To set the zero of a robot's swing axis, a fitter turns the arm until a 6 mm gauge pin drops past a pointer on the turntable into a hole in the fixed base. Design that pointer.

It hangs under the turntable's rim, on two M5 threads 24 mm apart, side by side at a radius of 291 mm from the swing axis. The rim ends at 306 mm. The gauge pin stands upright at a radius of 348.4 mm, that is 57.4 mm outward from the line of the threads. The pointer must find the pin's middle from both sides by itself.

It carries only the touch of a hand. Two are fitted, half a turn apart, and the rear one sets the zero; that makes 600 a year.

A notch centres a round pin where a plain edge would not. The outer end therefore has a right-angled V, cut as a 4 mm square on its corner, 2.8 mm deep. A 6 mm pin touches both flanks when its centre is 1.4 mm outside the edge. With the edge 56 mm from the screws, that puts the pin at 57.4 mm, as asked.

The vane is a flat piece of 3 mm S235, 66 by 44 mm, since nothing loads it but a hand. It reaches 10 mm inward behind the screws. Laser cutting makes notch and holes in one go, so their distance is true. The corners have a 4 mm radius and the edges are tumbled, because the vane sticks out past the rim.

The 5.5 mm holes leave 0.25 mm of play to each side. With the screws only 24 mm apart, this lets the vane tilt, and moves the notch, 57.4 mm further out, by 1.2 mm. At a tool 3.1 m out, that would be about 11 mm. Once the zero is set, the vane must not be loosened.

The part in CadQuery (millimetres):

```python
"""Zero vane."""

import math
import cadquery as cq

CLEAR = {3: 3.4, 4: 4.5, 5: 5.5, 6: 6.6, 8: 9, 10: 11, 12: 13.5, 16: 17.5, 20: 22}

VANE, VANE_HEEL, VANE_NOTCH = (66, 44), 10, 4  # size; its length behind its screws; its notch
PLATE_SHEET = 3


def make_zero_vane():
    """Origin between its screws; at the zero of axis 1, a gauge pin drops through the rear vane's notch into the base."""
    length, width = VANE
    return (
        cq.Workplane("XY")
        .center(length / 2 - VANE_HEEL, 0)
        .rect(length, width)
        .extrude(PLATE_SHEET)
        .edges("|Z")
        .fillet(4)
        .faces(">Z")
        .workplane(origin=(0, 0, 0))
        .pushPoints([(0, -12), (0, 12)])
        .hole(CLEAR[5])
        .faces(">Z")
        .workplane(origin=(length - VANE_HEEL, 0, 0))
        .polygon(4, VANE_NOTCH * math.sqrt(2))
        .cutThruAll()
    )


result = make_zero_vane()
```
